The foot of a six-axis tablet arm bolts to a stand by four M10 screws from below, on a 250 mm circle at 45° to the x axis, with two 8 mm dowels on a 260 mm circle on that axis. Heights are from the stand: a central gear output, 76 mm across, faces down at 48 mm with twelve M4 threads on a 57 mm circle, a 5 mm dowel at x = -28.5, a 14 mm cable tube and a 35 mm shaft that spins down to 47 mm; its 90 mm case ends at 51 mm, its 115 mm flange spans 60 to 69 mm, and the turret turns above 73 mm. A 10 mm stop pin hangs from the turret to 54 mm at 70 mm radius and must be stopped just past 170° each way from the front, at 5.5 kN; a 76 x 40 mm socket panel seats at y = 101.5, facing back, 43 mm up, with M3 screws at ±33 and ±15 mm; from there its sockets reach 13 mm out, and 13.5 mm in within ±26 and ±12 mm. Tilt is 86 N m, or 240 in a brake stop; 100 a year, indoors, within 330 mm.

The foot has to take a 240 N m tilt into bolts 250 mm apart. On the diagonal that is 240 / 0.25 = 960 N a bolt, so the floor between gear and bolts matters more than the threads. I sand cast it in A356-T6, because 100 a year won't pay for a die, and powder coat it.

It's 294 mm across and 72 mm high, 1 mm below the turret. A central well takes the gear. The well's floor thickens from 5.5 mm at its wall to 9 mm at the gear's pad, and six ribs tie the pad to the bolt and dowel bosses. Other walls are about 3.5 to 4 mm, except behind the socket panel, where about 5 mm takes its threads. The output's recess is machined 2 mm deep, which leaves 7 mm under the screws. The floor round it, to 96 mm across, and the foot's top rim are faced too: the gear's case and the turret turn only 1 mm above them, and a sand casting can stray by that much.

A 10 mm thick lug stands at the back of the well and runs into its wall. Its roots, about 14 x 10 and 20 x 10 mm, share 5.5 kN at some 16 MPa of shear. Bending is harder on it: the pin pushes 8.5 mm off the wall, and the wall's root alone would see 5500 x 8.5 / (20 x 10² / 6) = 140 MPa, against a yield of about 165. The floor's root must share that, for the wall behind is only 4 mm thick, so the first casting's lug is to be loaded to 5.5 kN before the rest are cast. A niche at the back keeps the sockets inside the outline.

The part in build123d (millimetres):

```python
"""Base."""

import math
from dataclasses import dataclass
from functools import cache
from build123d import *

def sin(angle):
    return math.sin(math.radians(angle))


def cos(angle):
    return math.cos(math.radians(angle))


def tan(angle):
    return math.tan(math.radians(angle))


def polar(radius, angle):
    return radius * cos(angle), radius * sin(angle)


def bolt_circle(diameter, count, start=None):
    """Evenly spaced points, half a step off the x axis unless a start angle is given."""
    start = 180 / count if start is None else start
    return [polar(diameter / 2, start + 360 * k / count) for k in range(count)]


UPRIGHT = Plane.XY  # levels on its normal are heights
DRAFT = 1  # on the castings' walls
CAST_WALL = 3.5
CAST_FILLET = 2.5
LEAD_IN = 0.5
FIT = 0.02  # play of a spigot in its seat
BOND = 0.05  # play of a bonded seat; a bonded bearing ring has FIT
PRESS = 0.02
CLEARANCE = {3: 3.4, 4: 4.5, 5: 5.5}
PITCH = {2.5: 0.45, 3: 0.5, 4: 0.7, 5: 0.8, 10: 1.5}
GRIP = {3: 6, 4: 7}  # a link's thickness under the screws of a reducer's output
CLAMP_HOLE = 6.6  # for the M6 screws that hold a casting on its fixture
MARK, MARK_DEPTH = 2, 0.8  # a drilled zero mark


@dataclass(frozen=True)
class Reducer:
    """A hollow-shaft strain wave unit. z = 0 is its flange's seat, and the output looks up."""
    name: str
    size: int
    ratio: int
    rated: float
    peak: float
    moment: float  # the tilting moment that its output bearing may carry
    flange: float
    flange_thick: float
    circle: float
    screws: int
    screw: int
    body: float
    depth: float
    face: float
    input_end: float
    bore: float
    shaft: float
    output: float
    output_circle: float
    output_screws: int
    output_screw: int
    dowel: tuple  # in the output: diameter, length
    input: float
    input_circle: float
    grams: tuple  # housing, output, input shaft


@dataclass(frozen=True)
class Motor:
    """A frameless torque motor."""
    outside: float
    stack: float
    coils: float  # end windings, at each end
    gap: float  # the stator's inner diameter
    bore: float
    rim: float
    wire: float
    torque: float
    constant: float  # of its winding: N m for each ampere at the phase current's crest
    grams: tuple  # stack with the copper in its slots, end windings, rotor

    @property
    def lead_radius(self):
        return (self.outside / 2 - self.rim + self.gap / 2 + 1.3) / 2


@dataclass(frozen=True)
class Tail:
    """What sits behind a motor: bearing, brake, encoder and drive board."""
    name: str
    bearing: str
    journal: float
    shoulder: float
    bore: float
    sleeve: tuple  # outside, wall
    brake: float
    brake_circle: float
    brake_torque: float
    ring: float
    board: float
    board_hole: float
    post_circle: float
    socket_radius: float
    bus_socket: str  # the outward one
    side_bus: tuple  # where the leads leave the outward plugs
    side_link: tuple
    link_socket: str  # the outward one
    axis_end: float  # radius at which they leave the bus plug that faces the bore
    grams: tuple  # brake body, brake disc, encoder reader, encoder ring


@dataclass(frozen=True)
class Drive:
    name: str
    reducer: Reducer
    motor: Motor
    tail: Tail
    outside: float

    @property
    def stack_front(self):
        return self.reducer.input_end - SHAFT_COLLAR - MAGNET_OVERHANG

    @property
    def stack_rear(self):
        return self.stack_front - self.motor.stack

    @property
    def wall(self):
        return self.stack_rear - self.motor.coils - COIL_ROOM

    @property
    def rear(self):
        return self.wall - REAR_WALL

    @property
    def brake_seat(self):
        return self.rear + BRAKE_SEAT


HOUSING_FLANGE = 4
REAR_WALL = 9.5
COIL_ROOM = 2
PILOT, SHAFT_RELIEF = 2, 1.5  # depths of the recesses that a link has for a reducer's output
CLOCK = {"swing": 180, "shoulder": 270, "elbow": 270, "roll": 0, "pitch": 180, "spin": 225, "tool": 180}  # where the dowels stand, as each link is drawn
BRAKE_SEAT = 1.5
SHAFT_COLLAR = 4
MAGNET_OVERHANG = 2
LARGE_TAIL = Tail("Large", bearing="6804", journal=20, shoulder=22, bore=16, sleeve=(14, 1), brake=55, brake_circle=48, brake_torque=0.8, ring=33, board=76, board_hole=23,
                  post_circle=64, socket_radius=32, bus_socket="Large bus plug", side_bus=(38, 0), side_link=(33, 14.6), link_socket="Wide link plug", axis_end=16, grams=(150, 24, 18, 20))
LARGE = Drive("25", Reducer("25", 25, ratio=160, rated=67, peak=176, moment=258, flange=115, flange_thick=9, circle=102, screws=12, screw=4, body=90, depth=27.5, face=21, input_end=-33.5,
                            bore=29, shaft=35, output=76, output_circle=57, output_screws=12, output_screw=4, dowel=(5, 12), input=42, input_circle=35.5, grams=(1428, 420, 200)),
              Motor(85, stack=13, coils=5.5, gap=63, bore=51, rim=2.2, wire=2, torque=1.4, constant=0.125, grams=(164, 168, 120)), LARGE_TAIL, outside=95)
LUG_INSIDE, LUG_GAP = 64, 3  # a lug's inner end, and the room between its top and the link that carries the pin
BASE_RADIUS, BASE_RIM, BASE_TOP_RADIUS, BASE_TOP = 147, 17, 116.5, 72
FOOT_Z = 73  # the turret's underside
SWING_SEAT = FOOT_Z - HOUSING_FLANGE
SWING_FACE = SWING_SEAT - LARGE.reducer.face
WELL_RADIUS, WELL_FLOOR, WELL_PAD = 78, 5.5, 38  # the floor thickens from the well's wall to the pad
BASE_CLAMPS = bolt_circle(120, 3, 30)
SWING_LUG = 10
FLOOR_BOLTS, FLOOR_THREAD, FLOOR_BOSS = bolt_circle(250, 4), 18, 11  # M10
FLOOR_DOWELS, FLOOR_DOWEL, FLOOR_DOWEL_DEPTH, DOWEL_BOSS = bolt_circle(260, 2, 0), 8, 12, 9
RIB_FOOT = 32
NICHE_Y, NICHE_WIDTH, NICHE_Z, NICHE_WALL = 104, 88, 17, 7.5  # for the sockets at the back
PLATE_Z = 43
PLATE_SIZE = (76, 40)
PLATE_WINDOW = (56, 28)
PLATE_SCREWS = [(x, z) for x in (-33, 33) for z in (-15, 15)]
PLATE_AXIS = Plane((0, 0, PLATE_Z), x_dir=(-1, 0, 0), z_dir=(0, 1, 0))
CUT = Mode.SUBTRACT


def turned(profile, axis=UPRIGHT, arc=360):
    """A profile of (radius, level) points, revolved about the plane's normal."""
    with BuildPart() as body:
        with BuildSketch(Plane(axis.origin, x_dir=axis.x_dir, z_dir=-axis.y_dir)):
            Polygon(*profile, align=None)
        revolve(axis=Axis(axis.origin, axis.z_dir), revolution_arc=arc)
    return body.part


def rod(radius, start, end, axis=UPRIGHT, end_radius=None):
    return turned([(0, start), (radius, start), (end_radius or radius, end), (0, end)], axis)


def at_points(solid, points, axis):
    return [Pos(axis.x_dir * u + axis.y_dir * v) * solid for u, v in points]


def holes(points, diameter, start, end, axis=UPRIGHT):
    return at_points(rod(diameter / 2, start, end, axis), points, axis)


def rim_at(body, axis, level):
    """The edges round a body's flat faces at a level of an axis."""
    plane = axis.offset(level)
    return ShapeList(edge for face in body.faces().filter_by(plane) if abs(plane.to_local_coords(face.center()).Z) < 0.001 for edge in face.outer_wire().edges())


def drill_depth(size, thread):
    return thread + 2 * PITCH[size]


def blind_threads(points, size, mouth, way, thread, axis=UPRIGHT):
    """Tapped holes that run from the level mouth in the sense way, with the drill's point."""
    core, deep = (size - PITCH[size]) / 2, drill_depth(size, thread)
    profile = [(0, 0), (size / 2, 0), (size / 2, thread), (core, thread), (core, deep), (0, deep + core / tan(59))]
    return at_points(turned([(r, mouth + way * z) for r, z in profile], axis), points, axis)


def blind_reamed(points, diameter, depth):
    """Reamed holes that run up from z = 0; the drill before the reamer goes a little deeper."""
    r = diameter / 2
    return at_points(turned([(0, 0), (r, 0), (r, depth), (r - 0.1, depth), (r - 0.1, depth + 0.5), (0, depth + 0.5 + (r - 0.1) / tan(59))]), points, UPRIGHT)


def seat(diameter, mouth, floor, axis=UPRIGHT):
    """A bore with a lead-in at its mouth."""
    r, way = diameter / 2, math.copysign(LEAD_IN, floor - mouth)
    return turned([(0, mouth), (r + LEAD_IN, mouth), (r, mouth + way), (r, floor), (0, floor)], axis)


def output_points(drive):
    return bolt_circle(drive.reducer.output_circle, drive.reducer.output_screws)


def output_dowel(drive, clock=0):
    return [polar(drive.reducer.output_circle / 2, clock)]


def relief(drive):
    """The recess that clears the end of a reducer's spinning shaft."""
    return drive.reducer.shaft + 3


def output_seat(drive, clock, face, way, axis, sleeve=True):
    """What a link needs to sit on a reducer's output, whose face lies at that level and looks in the sense way. The dowel alone bears the torque of a brake stop."""
    unit = drive.reducer
    back = face + way * (GRIP[unit.output_screw] + 4)
    cuts = [seat(unit.output + FIT, face - way * PILOT, face, axis), rod(relief(drive) / 2, face, face + way * SHAFT_RELIEF, axis),
            *holes(output_points(drive), CLEARANCE[unit.output_screw], face, back, axis), *holes(output_dowel(drive, clock), unit.dowel[0] - PRESS, face, back, axis)]
    return cuts + [rod((drive.tail.sleeve[0] + BOND) / 2, face, back, axis)] * sleeve


def stop_lug(thick, angle, foot, top, axis):
    """What a stop pin meets. It stands on a floor, and runs out into the wall round it."""
    with BuildPart() as lug:
        with BuildSketch(axis.offset(top)):
            with Locations(Rot(0, 0, angle) * Pos(LUG_INSIDE, 0)):
                RectangleRounded(30, thick, CAST_FILLET, align=(Align.MIN, Align.CENTER))
        extrude(amount=foot - top, taper=-DRAFT)
    return lug.part


def mark_at(axis, radius, angle, level):
    """The place of a zero mark on a round face; its normal runs into the metal."""
    point = axis.from_local_coords((*polar(radius, angle), level))
    return Plane(point, z_dir=axis.offset(level).origin - point)


def zero_marks(places):
    """Drilled marks. The foot has one, on the +x side, which faces the turret's when the arm looks to the front."""
    return [turned([(0, -1), (MARK / 2, -1), (MARK / 2, MARK_DEPTH), (0, MARK_DEPTH + MARK / 2 / tan(59))], place) for place in places]


WELL_TOP = SWING_FACE + PILOT
BASE_BACK = SWING_FACE - GRIP[4]
BASE_MARKS = [mark_at(UPRIGHT, 120, 0, 66)]


def niche(wall=0):
    """The recess at the back; with a wall, what it takes from the room inside."""
    with BuildPart() as recess:
        with BuildSketch(Plane.XY.offset(NICHE_Z - wall)):
            with Locations((0, NICHE_Y - NICHE_WALL * bool(wall))):
                RectangleRounded(NICHE_WIDTH + 2 * wall, 80, 6 + wall, align=(Align.CENTER, Align.MIN))
        extrude(amount=BASE_TOP)
        draft(recess.faces().filter_by(lambda f: abs(f.normal_at().Z) < 0.5), Plane.XY.offset(NICHE_Z - wall), -DRAFT)
        fillet(rim_at(recess, UPRIGHT, NICHE_Z - wall), CAST_FILLET)
    return recess.part


def base_skin():
    rim = BASE_RADIUS - BASE_RIM * tan(DRAFT)
    with BuildPart() as skin:
        add(turned([(0, 0), (BASE_RADIUS, 0), (rim, BASE_RIM), (BASE_TOP_RADIUS, BASE_TOP), (WELL_RADIUS + 1, BASE_TOP), (WELL_RADIUS, WELL_TOP), (0, WELL_TOP)]))
        add(stop_lug(SWING_LUG, 90, WELL_TOP, FOOT_Z - LUG_GAP, UPRIGHT))
        fillet(rim_at(skin, UPRIGHT, WELL_TOP), CAST_FILLET)
    return skin.part


def base_rib(length):
    """Along x; its inner end slopes up, and runs out into the floor at the pad."""
    with BuildPart() as rib:
        with BuildSketch(Plane.XY.offset(RIB_FOOT)):
            with Locations((WELL_PAD, 0)):
                Rectangle(length - WELL_PAD, CAST_WALL, align=(Align.MIN, Align.CENTER))
        extrude(amount=BASE_TOP - RIB_FOOT, taper=-DRAFT)
        split(bisect_by=Plane((WELL_RADIUS, 0, RIB_FOOT), z_dir=(BASE_BACK + 0.5 - RIB_FOOT, 0, WELL_RADIUS - WELL_PAD)))
    return rib.part


def base_room():
    w, floor = CAST_WALL, WELL_TOP - WELL_FLOOR
    with BuildPart() as room:
        add(turned([(0, 0), (BASE_RADIUS - w, 0), (BASE_RADIUS - w - 0.5, BASE_RIM - 1), (BASE_TOP_RADIUS - 2.2, BASE_TOP - w), (WELL_RADIUS + w + 1.5, BASE_TOP - w),
                    (WELL_RADIUS + w + 0.5, floor), (WELL_PAD, BASE_BACK), (0, BASE_BACK)]))
        add(niche(w + 0.5), mode=CUT)
        for points, radius in ((FLOOR_BOLTS, FLOOR_BOSS), (FLOOR_DOWELS, DOWEL_BOSS)):
            for x, y in points:  # each boss runs out into the wall, and a rib ties it to the pad
                turn = Rot(0, 0, math.degrees(math.atan2(y, x)))
                with BuildSketch(Plane.XY):
                    with Locations(turn * Pos(math.hypot(x, y) + 15, 0)):
                        SlotCenterToCenter(30, 2 * radius)
                extrude(amount=BASE_TOP, taper=-DRAFT, mode=CUT)
                add(turn * base_rib(math.hypot(x, y)), mode=CUT)
        fillet(rim_at(room, UPRIGHT, BASE_TOP - w), CAST_FILLET)
    return room.part


@cache
def base_casting():
    with BuildPart() as base:
        add(base_skin())
        add(niche(), mode=CUT)
        add(base_room(), mode=CUT)
    return base.part


PLATE_FACE, PLATE_SEAT = NICHE_Y - 2.5, [side + 1 for side in PLATE_SIZE]


def plate_outline(size, corner):
    with BuildSketch(PLATE_AXIS) as outline:
        RectangleRounded(*size, corner)
    return outline.sketch


with BuildPart() as base:
    add(base_casting())
    add(output_seat(LARGE, CLOCK["swing"], SWING_FACE, -1, UPRIGHT), mode=CUT)
    add([*holes(BASE_CLAMPS, CLAMP_HOLE, WELL_TOP, BASE_BACK), *zero_marks(BASE_MARKS)], mode=CUT)
    add(blind_threads(FLOOR_BOLTS, 10, 0, 1, FLOOR_THREAD), mode=CUT)
    add(blind_reamed(FLOOR_DOWELS, FLOOR_DOWEL, FLOOR_DOWEL_DEPTH), mode=CUT)
    extrude(Pos(0, PLATE_FACE) * plate_outline(PLATE_SEAT, 5.5), amount=5, mode=CUT)
    extrude(Pos(0, PLATE_FACE) * plate_outline(PLATE_WINDOW, 6), amount=-10, mode=CUT)
    add(holes(PLATE_SCREWS, 3, PLATE_FACE, PLATE_FACE - 10, PLATE_AXIS), mode=CUT)

result = base.part
```
